A status lamp has to sit close under a window in a drone's roof, above the flight controller.

- Datum: the centre of the four supports.
- Supports: hexagon standoffs, M3, 5.5 mm across flats, at (±46, ±20), all with their tops at one height.
- Lamp: 24 x 24 mm, 10 g, stuck on with tape at (0, -2). Its lead leaves sideways.
- The controller below is 72 x 48 mm and ends 18 mm under the standoffs' tops.
- The part sees vibration from the rotors but no other load. It is indoors under the shell, where damp can settle.
- It must not short a bare lamp board.
- 200 a year.

With only 10 g to carry, stiffness and strength hardly matter; insulation and low mass do. A flat piece of 2 mm phenolic laminate gives both, and it is routed in one setting with no bends.

The plate is 104 x 56 mm. That puts 6 mm from each hole's centre to the nearest edge, so the standoff's face is fully covered and the laminate does not break out when drilled. Corners have an 8 mm radius, which follows the standoffs and keeps sharp points away from cables. The four holes are 3.4 mm, so the plate drops on even if the standoffs lean a little. The middle stays plain, as a clean face for the lamp's tape.

CAD program (build123d, mm):

```python
"""Mast plate."""

from build123d import *

CLEAR = {3: 3.4, 4: 4.5, 5: 5.5}
MAST_HOLES = [(x, y) for x in (-46, 46) for y in (-20, 20)]
MAST_PLATE = (104, 56, 2, 0)
Z = Vector(0, 0, 1)


def profile(corners, plane=Plane.XY):
    """A polygon on a plane; a corner with a third number is rounded to that radius."""
    with BuildSketch(plane) as sketch:
        with BuildLine():
            Polyline(*(corner[:2] for corner in corners), close=True)
        make_face()
        for corner in corners:
            if len(corner) > 2:
                fillet(sketch.vertices().sort_by_distance(corner[:2])[0], corner[2])
    return sketch.sketch


def oblong(x0, x1, y0, y1, *radius):
    return [(x0, y0, *radius), (x1, y0, *radius), (x1, y1, *radius), (x0, y1, *radius)]


def slab(corners, z0, z1, mode=Mode.ADD):
    extrude(profile(corners, Plane.XY.offset(z0)), z1 - z0, dir=Z, mode=mode)


def rods(d, length, starts, way=Z, mode=Mode.ADD):
    with Locations(*(Plane(origin=start, z_dir=way).location for start in starts)):
        Cylinder(d / 2, length, align=(Align.CENTER, Align.CENTER, Align.MIN), mode=mode)


def holes(d, depth, starts, way=Z):
    rods(d, depth, starts, way, Mode.SUBTRACT)


def raised_plate(size, places):
    width, length, thick, middle = size
    slab(oblong(-width / 2, width / 2, middle - length / 2, middle + length / 2, 8), 0, thick)
    holes(CLEAR[3], thick, places)


# Carries the status lamp under its window
with BuildPart() as part:
    raised_plate(MAST_PLATE, MAST_HOLES)

result = part.part
```
